One side of the robot's column carries the plant's sign and an amber status light. We need the panel behind them, 200 a year.

Measure from the face's centre line, front positive, and down from the column's top.
- M5 threads: at +88, 35, 665 and 1,295 down; at -55, 35, 540 and 1,045 down.
- The light is a flat body 48 mm wide, bonded on. Its outer edge runs at -118 from the top to 1,110 down, then slants forward to +30 at 1,395 down, where it ends.
- Its lead leaves the column at -94, 55 down, through a grommet with a rim 14 mm wide and 2 high.
- Moving covers begin at +127.

There is no load but its own weight, the light's 0.9 kg and wiping. The hall has 5 to 40 °C, and the column is steel.

The light fixes two edges, so the panel follows its outer line down the back and along the slant. The front edge runs straight at +100, 12 mm outside the screw row and well short of the moving covers. That makes a sheet 218 mm wide and 1,395 high, narrowing to 70 at its foot.

It is 3 mm aluminium, laser-cut and painted. At this thickness it is stiff enough between six screws, and it also buries the grommet's 2 mm rim, so the light lies flat over it. The lead's hole is 16 mm, to clear that 14 mm rim.

Aluminium grows more than the steel behind it: over the 1,260 mm between the outer screws and 35 K, about 0.5 mm. The screw holes are 6.5 mm for M5, which takes this up along with the errors of drilling a long column.

CAD program (build123d, mm):

```python
"""Sign panel, seen from outside: x runs to the rear from the face's centre line, y up from the floor, with the column's top at 3195.
The constants give x to the front, and z as the height from the floor."""

from math import atan2, cos, tan
from build123d import *

DOWN = (Align.CENTER, Align.CENTER, Align.MAX)
BRACKET_T = 3
MAST_TOP = 3195
SIGN_FRONT, SIGN_BACK, SIGN_Z, SIGN_KNEE, SIGN_TOE = 100, -118, 1800, 2085, 30
LIGHT_W = 48
SIGN_SCREWS = [(88, z) for z in (1900, 2530, 3160)] + [(-55, z) for z in (2150, 2655, 3160)]
LIGHT_LEAN = atan2(SIGN_TOE - SIGN_BACK, SIGN_KNEE - SIGN_Z)
LIGHT_LEAD = (SIGN_BACK + LIGHT_W / 2, 3140)
LIGHT_HOLE = 10


def level(z):
    return Plane.XY.offset(z)


def drill(plane, points, d, depth):
    with Locations(plane), Locations(*points):
        Cylinder(d / 2, depth, align=DOWN, mode=Mode.SUBTRACT)


def outline(points, plane=Plane.XZ):
    with BuildSketch(plane) as sketch:
        Polygon(*points, align=None)
    return sketch.sketch


def light_line(inset, short=0):
    """(-x, z) along the light, inset from its rear edge and short of both ends."""
    toe = SIGN_TOE + inset / cos(LIGHT_LEAN) - short * tan(LIGHT_LEAN)
    return [(-SIGN_BACK - inset, MAST_TOP - short), (-SIGN_BACK - inset, SIGN_KNEE + inset * tan(LIGHT_LEAN / 2)), (-toe, SIGN_Z + short)]


with BuildPart() as panel:
    extrude(outline(light_line(0) + [(-SIGN_FRONT, SIGN_Z), (-SIGN_FRONT, MAST_TOP)], Plane.XY), amount=BRACKET_T)
    drill(level(BRACKET_T), [(-x, z) for x, z in SIGN_SCREWS], 6.5, BRACKET_T)
    drill(level(BRACKET_T), [(-LIGHT_LEAD[0], LIGHT_LEAD[1])], LIGHT_HOLE + 6, BRACKET_T)

result = panel.part
```
